We need the thumb-operated pusher that strips tips off a pipette: 25 N, 8 mm down. Heights are from the handle's mouth, distances (x) rearward from the piston's axis.

- Its channel is open above 99 mm and has a ledge at 79 mm to end the travel. It spans x 10.4 to 17.7, 14.2 mm wide in front and 10.6 mm behind, tapering 0.55° a side downward.
- Below the ledge, down to the counter's top at 64 mm, the handle is open from x 10.6 to 16, at least 9 mm wide. Past the counter only a slot is free: 6.5 mm wide, from x 14.05 to the handle's wall at about 16.2.
- The ejector sleeve's flat top is at 2.1 mm. On it stands a stud, x 13.7 to 16.4: neck 1.4 mm wide, head 2.8 mm wide from 3.8 to 5.3 mm. The pusher drives the sleeve and lifts it back. A simple tool must release it with the pusher held down.
- The return spring, 3.4 mm across, stands at x 12.5 from 64 to 97 mm. A peg guides its lowest 9 mm.

Ethanol-wiped; 100,000 a year.

The thumb pushes at the top of the handle and the sleeve sits at its mouth, with only a narrow slot between. So a broad stem and pad carry a long blade, 6 x 1.5 mm. Acetal slides in the channel and flexes at the latch. Injection moulding makes it in one piece; a core from the handle's side hollows stem and pad, leaving stem walls of mostly 1.3 to 1.5 mm.

The stem's foot is at 87 mm, 8 mm above the ledge. The pad reaches x 26, behind the grip, where the thumb finds it.

The blade ends in a fork. Its jaws, 1.6 mm apart, snap under the stud's head and lift the sleeve. Each prong spreads 0.6 mm over about 16 mm, under 1% strain. A 1 mm slit up to 20 mm frees the prongs and takes the tool. The fork's ends press on the sleeve with 25 / (2 x 1.5 x 1 mm²) = 8 MPa.

Two cheeks, 3.8 mm apart, keep the slender spring straight above its peg.

The model, in CadQuery:

```python
"""Ejector pusher. Its blade ends in a fork, whose lowest 5.6 mm stand clear of the handle while the ejector is held down.

The service tool's tooth then goes into the slit and spreads both prongs, with 3 N each, off the sleeve's stud"""

import cadquery as cq

FIT = 0.1
MARGIN = 0.3
EDGE = 0.5
EJECT = 8
CHANNEL_FLOOR = 79
FLANGE, FLANGE_T = -0.3, 2.4
STEM_X, STEM_HALF_W, PAD_Z, PAD_TIP, PAD_TOP = (10.8, 17.3), (6.6, 5), 110.5, 26, (116.4, 113.6)
BLADE_X, BLADE_W, FORK_SLIT, FORK_TOP = (14.3, 15.8), 6, 1, 20
LATCH_Z = 3.8
LATCH_H = 1.5
LATCH_NECK = 1.4
LATCH_BARB = 0.7
EJECTOR_SEAT = 97
PAD_HOLLOW = 22
STEM_WALL = 1.3
FRAME_TOP = 62
LID_T = 2
CHAMFER = 0.4
CLOSURE = FLANGE + FLANGE_T
LID_TOP = FRAME_TOP + LID_T


def profile(*points, plane="XZ", offset=0):
    """A closed outline, ready to extrude."""
    return cq.Workplane(plane).workplane(offset=offset).polyline(points).close()


def both_sides(*points):
    """The corners of an outline that is symmetric about its first axis."""
    return [*((u, -v) for u, v in points), *reversed(points)]


def pad_top(x):
    return PAD_TOP[0] + (PAD_TOP[1] - PAD_TOP[0]) * (x - STEM_X[0]) / (PAD_TIP - STEM_X[0])


def pusher_hollow():
    """The stem and pad are cored out from the handle's side"""
    x, wall, foot = STEM_X[0], STEM_WALL, CHANNEL_FLOOR + EJECT
    side = profile(
        (x, foot - 1),
        (BLADE_X[1], foot - 1),
        (BLADE_X[1], PAD_Z + wall),
        (PAD_HOLLOW, PAD_Z + wall + FIT),
        (PAD_HOLLOW, pad_top(PAD_HOLLOW) - wall),
        (x, pad_top(x) - wall),
    ).extrude(8, both=True)
    plan = both_sides(
        (x, STEM_HALF_W[0] - wall),
        (BLADE_X[1], STEM_HALF_W[1] - 0.9),
        (PAD_HOLLOW, STEM_HALF_W[1] - 1.2),
    )
    return side.intersect(profile(*plan, plane="XY", offset=foot - 1).extrude(40))


x, foot, end = STEM_X[0], CHANNEL_FLOOR + EJECT, CLOSURE + MARGIN
jaw, eye, eye_top = LATCH_NECK / 2 + FIT, LATCH_NECK / 2 + LATCH_BARB + FIT, LATCH_Z + LATCH_H + EDGE

plan = both_sides((x, STEM_HALF_W[0] + 0.4), (PAD_TIP, STEM_HALF_W[1] + 0.7))
pad_side = profile(
    (x, PAD_Z - 0.2),
    (PAD_TIP + 1, PAD_Z),
    (PAD_TIP + 1, pad_top(PAD_TIP + 1)),
    (x, pad_top(x)),
).extrude(8, both=True)
pad = (
    profile(*plan, plane="XY", offset=PAD_Z - 1)
    .extrude(10)
    .edges("|Z and >X")
    .fillet(4.5)
    .intersect(pad_side)
    .faces("<Z or >Z")
    .edges()
    .filter(lambda edge: edge.Center().x > x + 1)
    .fillet(0.7)
)

stem = (
    profile(*both_sides(*zip(STEM_X, STEM_HALF_W)), plane="XY", offset=foot)
    .extrude(PAD_Z + 1 - foot)
    .edges("|Z and >X")
    .fillet(0.6)
)

# blade and fork
fork = both_sides(
    (end, jaw + MARGIN),
    (end + CHAMFER, jaw),
    (LATCH_Z, jaw),
    (LATCH_Z, eye),
    (eye_top, eye),
    (eye_top, FORK_SLIT / 2),
    (FORK_TOP, FORK_SLIT / 2),
)
blade_t = BLADE_X[1] - BLADE_X[0]
blade = (
    cq.Workplane(origin=(BLADE_X[0], 0, end))
    .box(blade_t, BLADE_W, EJECTOR_SEAT + 1.5 - end, centered=(False, True, False))
    .edges("|X and <Z")
    .chamfer(CHAMFER)
    .cut(profile(*((y, z) for z, y in fork), plane="YZ", offset=BLADE_X[0]).extrude(blade_t))
)
lead_in = profile(
    (BLADE_X[0], end), (BLADE_X[0] + EDGE, end), (BLADE_X[0], end + 1)
).extrude(BLADE_W, both=True)
blade = blade.cut(lead_in)

# the spring's pocket
cheek_x = x + 0.5
cheek_h = EJECTOR_SEAT + 0.5 - LID_TOP - EJECT
pocket = cq.Workplane(origin=(cheek_x, 0, 0)).box(
    BLADE_X[0] - cheek_x, BLADE_W - 2.2, EJECTOR_SEAT, centered=(False, True, False)
)
cheeks = (
    cq.Workplane(origin=(cheek_x, 0, EJECTOR_SEAT + 1.5 - cheek_h))
    .box(BLADE_X[0] - cheek_x, BLADE_W, cheek_h, centered=(False, True, False))
    .cut(pocket)
    .edges("|X and <Z")
    .filter(lambda edge: abs(edge.Center().y) < BLADE_W / 2 - 0.5)
    .chamfer(0.6)
)

result = pad.union(stem).cut(pusher_hollow()).union(blade).union(cheeks)
```
